We need 100 of these a year, two per robot. Each closes one side of the torso and holds the servo that swings the arm fore and aft. The datum is the servo's axis on the plate's inner face, against which the servo's ears bear. The case is 12.2 x 22.8 mm, reaching 6.1 mm above the axis, and its ear holes lie 8.6 mm above and 19.2 mm below it. The upper ear ends 10.85 mm above the axis. Front and back frames each bring a tongue 7 mm high, 4 mm thick and 4 mm long, centred 6.2 mm below the axis and lying 6.4 to 10.4 mm from it fore and aft. Each tongue has a pilot for a cross screw 2 mm outward of the datum. A base that turns with the arm starts 8.7 mm outward. A servo plug, 7.6 x 2.5 mm, must pass above the servo, in line with an opening in that base 7.4 to 13.4 mm above the axis. Stall torque is 0.15 N m.

Stall torque puts 0.15 N m / 27.8 mm = 5.4 N on each ear screw, which a 4 mm PLA plate holds easily. It is filament printed on the face that the ears bear on, so that face comes out flat. Bosses of 4 mm diameter add 1 mm behind the ear holes, giving the M2 screws 5 mm of pilot.

The servo window is 12.7 x 23.3 mm, which leaves 0.25 mm all round the case. Slots 7.4 mm high take the frames' tongues. Outside them only 2 mm of plate remains on each edge, and this is the weakest section that carries the servo's load. The cross screws pass through it and clamp it to the tongues; their 2.3 mm holes leave (4 - 2.3) / 2 = 0.85 mm of its thickness on either side, the plate's thinnest walls.

The lead slot is 13 mm wide and runs from 10.7 to 13.8 mm above the axis. The servo's ear covers the lowest 0.15 mm of its 3.1 mm height. Straight through to the base's opening that leaves 13.4 - 10.85 = 2.55 mm, which is no real play for the 2.5 mm plug, so the plug goes through with its inner end tipped up a few degrees; the slot's 2.95 mm allow that. Its flared edges spare the wires. The bar above the slot is thin too, 1.2 mm, but only the lead can pull on it.

The model, in build123d:

```python
"""Side plate."""

from build123d import *

WAIST_Z = 55  # top of the waist plate; heights on the frames count from here
SHOULDER_Z = 100.5
PLAY = 0.2  # above and below a tongue in its slot
LEAD_IN = 0.5
EDGE = 0.4  # broken edges
PILOT = 1.6
CLEAR = 2.3
CASE_L = 22.8
CASE_W = 12.2
CASE_UP = 6.8
CASE_NOSE = 6.1
CASE_MID = CASE_NOSE - CASE_L / 2
EAR_PITCH = 27.8
EAR_HOLES = [(0, CASE_MID + end * EAR_PITCH / 2) for end in (1, -1)]
WINDOW = (CASE_W + 0.5, CASE_L + 0.5)
EAR_BOSS = (4, 1)
FRAME_IN, FRAME_T = 6.4, 4
FRAME_OUT = FRAME_IN + FRAME_T
SCREW_SEAT = 12.4  # front and back edge of the plate, where the cross screws' heads bear
TONGUE_W = 7
SIDE_TONGUE_H = 39.3
SIDE_T, SIDE_LOW, SIDE_HIGH, SIDE_R, SIDE_CABLE_WAY = 4, -21.5, 15, 3, (13, 10.7, 13.8)  # the slot's width, floor and roof


def band(half, low, high, radius=0, mode=Mode.ADD):
    """A rectangle that is centred across and runs from low to high."""
    with Locations((0, (low + high) / 2)):
        if radius:
            RectangleRounded(2 * half, abs(high - low), radius, mode=mode)
        else:
            Rectangle(2 * half, abs(high - low), mode=mode)


def holes(points, d, plane=Plane.XY, depth=100):
    """Holes square to a plane, to that depth on either side of it."""
    with Locations(*[plane * Pos(*point) for point in points]):
        Cylinder(d / 2, 2 * depth, mode=Mode.SUBTRACT)


def bosses(points, size, z):
    with Locations(*[(x, y, z + size[1] / 2) for x, y in points]):
        Cylinder(size[0] / 2, size[1])


def flare(face, size, at=(0, 0), edge=LEAD_IN):
    """Lead-in of a rectangular opening in face, whose normal points into the piece."""
    with BuildSketch(face) as opening:
        with Locations(at):
            Rectangle(*(side + 2 * edge for side in size))
    extrude(opening.sketch, amount=edge, taper=45, mode=Mode.SUBTRACT)


def below(z):
    """The plane at z, with its normal downward and its y axis kept."""
    return Plane((0, 0, z), x_dir=(-1, 0, 0), z_dir=(0, 0, -1))


def rim(part, end):
    """Outer edges of the top (-1) or bottom (0) face."""
    return part.faces().sort_by(Axis.Z)[end].outer_wire().edges()


def servo_window(face):
    """Window for a servo whose ears bear on z = 0 of face, with a lead-in."""
    with Locations(face * Pos(0, CASE_MID)):
        Box(*WINDOW, 2 * CASE_UP, mode=Mode.SUBTRACT)
    flare(face, WINDOW, (0, CASE_MID), EDGE / 2)


SIDE_SCREW = WAIST_Z + SIDE_TONGUE_H - SHOULDER_Z

width, low, high = SIDE_CABLE_WAY
with BuildPart() as plate:
    with BuildSketch():
        band(SCREW_SEAT, SIDE_LOW, SIDE_HIGH, SIDE_R)
    extrude(amount=SIDE_T)
    chamfer(rim(plate, 0) + rim(plate, -1), EDGE)
    for face in (Plane.XY, below(SIDE_T)):
        flare(face, (width, high - low), (0, (low + high) / 2), EDGE)
    bosses(EAR_HOLES, (EAR_BOSS[0], EAR_BOSS[1] + EDGE), SIDE_T - EDGE)
    chamfer(plate.edges().group_by(Axis.Z)[-1], LEAD_IN)
    servo_window(Plane.XY)
    with BuildSketch():
        with Locations((0, SIDE_SCREW)):
            Rectangle(2 * FRAME_OUT, TONGUE_W + 2 * PLAY)
        band(width / 2, low, high)
    extrude(amount=SIDE_T, mode=Mode.SUBTRACT)
    holes(EAR_HOLES, PILOT)
    holes([(SIDE_SCREW, SIDE_T / 2)], CLEAR, Plane.YZ)

result = plate.part
```
